An autopilot board measures motion, so in this drone it must float on soft pads, away from the motor's vibration. The case carries the board on those pads.

Datum: centre of the board.
- Board: 44 × 54 × 1.6 mm, corners of 3 mm, holes on a 30.5 mm square. Solder pins stand 2 mm out of its back.
- Pads: four, 10 × 10 mm, taped to the case's back and centred on the same square.
- A lid lies on the board's front. Its 2.9 × 9.5 mm tapping screws pass 2 mm of lid and the board, and hold all three together.
- Connectors along both short edges are plugged in from the front.
- Room: 50 × 61 mm, and 10 mm from the pads to the board's front.

The board weighs little, but a crash can bring 70 g. 300 cases are needed a year.

A shallow tray with four posts would mould well, but 300 a year don't repay a mould. I print it in PA12 powder, open side up. This nylon also takes tapping screws directly, so no inserts are needed.

Walls and floor are 1.2 mm. The inside is 44.8 × 54.8 mm, 0.4 mm clear of the board all round, and the outside is 47.2 × 57.2 mm, within the room. The rim ends level with the board's front face, 7.8 mm up, so it guards the edges and leaves every connector free.

The posts lift the board 5 mm off the floor, well clear of the 2 mm pins. They are 6.8 mm thick with 2.3 mm holes right through. The screws have 9.5 − 2 − 1.6 = 5.9 mm left to bite, and the posts with the floor offer 6.2 mm.

An opening of 18.5 × 40.5 mm in the floor saves about a gram. It stops 1 mm short of the pads.

The model, in build123d:

```python
"""Autopilot case. Its back, which takes the pads, is z = 0; the centre of the board is 7 mm above the origin."""

from build123d import *

BOARD_T = 1.6
PILOT_SIZE = (44, 54)
PILOT_HOLES = 30.5
DAMPER = 10
CASE_WALL = 1.2
CASE_BOSS = 5
STANDING = (Align.CENTER, Align.CENTER, Align.MIN)

width, length = (size + 0.8 for size in PILOT_SIZE)
with BuildPart() as case:
    with BuildSketch():
        RectangleRounded(width + 2 * CASE_WALL, length + 2 * CASE_WALL, 3.4 + CASE_WALL)
    extrude(amount=CASE_WALL + CASE_BOSS + BOARD_T)
    with BuildSketch(Plane.XY.offset(CASE_WALL)):
        RectangleRounded(width, length, 3.4)
    extrude(amount=CASE_BOSS + BOARD_T, mode=Mode.SUBTRACT)
    with BuildSketch():
        RectangleRounded(PILOT_HOLES - DAMPER - 2, PILOT_HOLES + DAMPER, 4)
    extrude(amount=CASE_WALL, mode=Mode.SUBTRACT)
    with GridLocations(PILOT_HOLES, PILOT_HOLES, 2, 2):
        Cylinder(3.4, CASE_WALL + CASE_BOSS, align=STANDING)
        Hole(1.15)

result = case.part
```
